Each of two counterweight ropes turns over a sheave on top of a column, and each sheave hangs on one side of an upright that this brief asks for. From the head plate's top, the sheave's axis is 130 mm up. Its rim radius is 111 mm, and the 8 mm rope runs 20 mm from the upright's face. The sheave's pin has a 20 mm shank. A slack rope must not leave its groove. The two strands pull down with 1 kN together. A cover leaves 43 mm outward from the upright's inner face and 400 mm of height. Make 120 a year.

One flat plate can hold both the pin and a guard for the rope, so I laser-cut it from 15 mm S235 and weld its foot to the head plate.

The plate is 80 mm wide up to the pin. The load acts 27.5 mm from its middle plane: 1,000 × 27.5 = 27,500 N mm. Across the 20 mm hole the section modulus is 60 × 15²/6 = 2,250 mm³, which gives 12 MPa.

Above the pin the plate narrows and rises to 259 mm. There an 8 mm hole, 117 mm above the sheave's axis, takes a keeper pin. The pin passes 2 mm over the rim, too close for an 8 mm rope to slip through. The laser cuts the pin's hole to only 18 mm and leaves the keeper's out, because the weld may pull the plate out of true and a reamer only follows the hole it finds. After welding, the first is bored and the second drilled, both square to the sheave's plane, and both are reamed to size.

The part in build123d (millimetres):

```python
"""Sheave post, drawn lying flat: y runs up from the head plate's top, and z through the thickness."""

from build123d import *

TUBE_X = -50
PLATE_T = 20
HEAD_Z = 3170
HEAD_TOP = HEAD_Z + PLATE_T
ROPE_X = 160
SHEAVE_R = (ROPE_X - TUBE_X) / 2
SHEAVE_Z = 3320
SHEAVE_RIM = SHEAVE_R + 6
SHEAVE_POST_T = 15
SHEAVE_POST_W = 80
PIN_D = 20
KEEPER_D = 8
KEEPER_R = SHEAVE_RIM + 6


def rounded(*corners):
    """An outline through (x, y) or (x, y, radius)."""
    with BuildSketch() as shape:
        points = [c[:2] for c in corners]
        area = sum(a[0] * b[1] - a[1] * b[0] for a, b in zip(points, points[1:] + points[:1]))
        Polygon(*(points if area > 0 else points[::-1]), align=None)
        for x, y, *radius in corners:
            if radius:
                fillet(shape.vertices().sort_by_distance((x, y, 0))[0], radius[0])
    return shape.sketch


def holes(points, d):
    """Through holes along z in the piece that is being built."""
    with Locations(*points):
        Hole(d / 2)


half, high = SHEAVE_POST_W / 2, SHEAVE_Z - HEAD_TOP
top = high + KEEPER_R + 12
with BuildPart() as post:
    extrude(rounded((-half, 0), (half, 0), (half, high + 20, 40), (12, top, 8), (-12, top, 8), (-half, high + 20, 40)), SHEAVE_POST_T)
    holes([(0, high)], PIN_D)
    holes([(0, high + KEEPER_R)], KEEPER_D)

result = post.part
```
